A row of seven spur gears along a crawler's flank needs a cover that also carries them. Datum: the hull's flat side, and the middle of the gear row, which is level.

- Gears 31 apart, 33 over the tips, toothed from 1.5 to 8.5 out.
- The five middle ones turn on bearings 12 x 21 x 5, at 2.5 to 7.5 out. Each bearing takes up to 520 N.
- The end gears sit on axles, whose outer bearings (28 x 8, up to 1,470 N) lie at 10 to 18 out.
- A seal carrier closes each axle's opening at 20 out: flange 45, spigot 28 x 1.9, O-ring 28 x 1.5, four M3 screws on a 36 circle.
- A camera lift's stop lands 22.5 above the row, within 18 of the middle and 1 to 5 out, with 340 N. At the lowest lift its rear links land likewise, 82 to 92 behind the middle.
- Room: 126 to each side of the middle, 25 below the row.
- Grease inside, 0.8 bar either way, knocks from pipe joints.
- 400 a year.

The case must place five bearings and two axle seats accurately, so I mill it from solid 6061, with posts, dowel holes and bearing seats in one set-up.

The room is seven overlapping 34.2 mm circles, 0.6 clear of the tips. Each idler post is 12 mm, with a 14.5 shoulder that meets only the inner ring. An M4 screw runs through every post and draws it onto the hull. The post sees 520 × 5.5 / 272 = 11 MPa at its root. Two more screws sit in ears at the ends.

A groove for 1.5 mm cord runs round the room, 1.15 deep, and each post's foot has an O-ring recess, since its screw passes through the greased space. Two 4 mm dowels fit in the corners between gears.

The cover is 14 thick and rises to 20 only at the axles, for the carriers' threads and the outer bearings, whose seats see 1,470 / (28 × 7.5) = 7 MPa. Its flat top is the lift's stop.

The model, in build123d:

```python
"""Gear case. Its x points up, and z = 0 is the face that seals on the hull. The idlers run on its posts, which the screws draw onto the hull."""

import math
from build123d import *

PITCH = {3: 0.5, 4: 0.7, 5: 0.8, 6: 1}
CLEARANCE = {3: 3.4, 4: 4.5, 5: 5.5}
THREAD_DEPTH = {3: 6.5, 4: 8, 6: 11.5}  # of a blind hole
LEAD_IN = 0.3
CORD_ROOM = 1.15
CORD_GROOVE = 2.1
BEARING_D = 28
THIN_BORE = 12
THIN_SHOULDER_D = 14.5
TRAIN_MODULE, TRAIN_TEETH, IDLERS = 1, 31, 5  # on each side a row of equal spur gears, packed with grease, takes the drive to the front axle
TRAIN_STEP = TRAIN_MODULE * TRAIN_TEETH
WHEELBASE = (IDLERS + 1) * TRAIN_STEP
AXLE_Y = WHEELBASE / 2
COLLAR_W = 1.5
GEAR_W = 7
IDLER_LIP = 1
IDLERS_Y = [k * TRAIN_STEP - AXLE_Y for k in range(1, IDLERS + 1)]
POST_SHOULDER = COLLAR_W + GEAR_W - IDLER_LIP
CASE_H, CASE_T, CASE_BOSS, EAR_Y, EAR_R = 45, 14, 20, 120, 5.5
CASE_ROOM_D, CASE_ROOM_DEPTH, CASE_SEAL_H = 34.2, 10.5, 38.3
CASE_SCREWS_Y, CASE_DOWELS = [-EAR_Y, *IDLERS_Y, EAR_Y], [(14, s * 1.5 * TRAIN_STEP) for s in (-1, 1)]
DOWEL_DEPTH = 6.5
DOWEL_PLAY = 0.02
CARRIER_PCD = 36
CARRIER_SEAL_D = 31.8
SCREW_SEAL_D = 8.5
X = Vector(1, 0, 0)
Z = Vector(0, 0, 1)
UP, DOWN = (Align.CENTER, Align.CENTER, Align.MIN), (Align.CENTER, Align.CENTER, Align.MAX)


def polar(r, degrees):
    return Vector(r * math.cos(math.radians(degrees)), r * math.sin(math.radians(degrees)))


def facing(point, way=Z, x_dir=None):
    """A place whose z points along way; its x points up where it can."""
    return Location(Plane(point, x_dir or (X if abs(way.Z) > 0.9 else Z), way))


def on(points, way=Z):
    return Locations(*[facing(p, way) for p in points])


def circle_of(count, pcd, start=0, z=0):
    return [Pos(polar(pcd / 2, start + k * 360 / count) + Z * z) for k in range(count)]


def bore(d, depth, lead_in=0):
    Cylinder(d / 2, depth, align=DOWN, mode=Mode.SUBTRACT)
    if lead_in:
        Cone(d / 2, d / 2 + lead_in, lead_in, align=DOWN, mode=Mode.SUBTRACT)


def tapped(d, deeper=0):
    """A blind thread; its core is drilled two pitches further."""
    bore(d, THREAD_DEPTH[d] + deeper)
    bore(d - PITCH[d], THREAD_DEPTH[d] + deeper + 2 * PITCH[d])


def dowel_hole(d):
    """Blind and reamed; the drill goes a little deeper."""
    bore(d, DOWEL_DEPTH)
    bore(round(d - 0.2, 1), DOWEL_DEPTH + 0.7)


def counterbored(d, depth, sunk):
    """For ISO 4762."""
    bore(CLEARANCE[d], depth)
    bore(1.5 * d + 2, sunk)


r = CASE_H / 2
lean = math.degrees(math.asin((r - EAR_R) / (EAR_Y - AXLE_Y)))
with BuildPart() as case:
    with BuildSketch():
        with BuildLine():
            Line((r, 0), (r, AXLE_Y))
            flank = CenterArc((0, AXLE_Y), r, 0, lean)
            ear = CenterArc((0, EAR_Y), EAR_R, lean, 90 - lean)
            Line(flank @ 1, ear @ 0)
            mirror(about=Plane.YZ)
            mirror(about=Plane.XZ)
        make_face()
    extrude(amount=CASE_T, dir=Z)
    with Locations((0, -AXLE_Y, CASE_T), (0, AXLE_Y, CASE_T)):
        Cylinder(r, CASE_BOSS - CASE_T, align=UP)
    with BuildSketch() as room:
        with GridLocations(0, TRAIN_STEP, 1, IDLERS + 2):
            Circle(CASE_ROOM_D / 2)
        fillet(room.vertices().filter_by(lambda v: 1 < abs(v.X) < CASE_ROOM_D / 4), 1.5)
    extrude(amount=CASE_ROOM_DEPTH, mode=Mode.SUBTRACT)
    with Locations(*[(0, y) for y in IDLERS_Y]):
        Cone(THIN_BORE / 2 - LEAD_IN, THIN_BORE / 2, LEAD_IN, align=UP)
        with Locations((0, 0, CASE_ROOM_DEPTH)):
            Cylinder(THIN_BORE / 2, CASE_ROOM_DEPTH - LEAD_IN, align=DOWN)
            Cylinder(THIN_SHOULDER_D / 2, CASE_ROOM_DEPTH - POST_SHOULDER, align=DOWN)
    with BuildSketch():
        SlotCenterToCenter(WHEELBASE, CASE_SEAL_H + CORD_GROOVE, rotation=90)
        SlotCenterToCenter(WHEELBASE, CASE_SEAL_H - CORD_GROOVE, rotation=90, mode=Mode.SUBTRACT)
    extrude(amount=CORD_ROOM, mode=Mode.SUBTRACT)
    with on([(0, y, CASE_BOSS) for y in (-AXLE_Y, AXLE_Y)]):
        bore(BEARING_D, CASE_BOSS - CASE_ROOM_DEPTH)
        bore(CARRIER_SEAL_D, CORD_ROOM)
        with Locations(*circle_of(4, CARRIER_PCD, 45)):
            tapped(3)
    with on([(0, y, CASE_T) for y in CASE_SCREWS_Y]):
        counterbored(4, CASE_T, 4)
    with on([(0, y, 0) for y in IDLERS_Y], -Z):
        bore(SCREW_SEAL_D, CORD_ROOM)
    with on([(*p, 0) for p in CASE_DOWELS], -Z):
        dowel_hole(4 + DOWEL_PLAY)

result = case.part
```
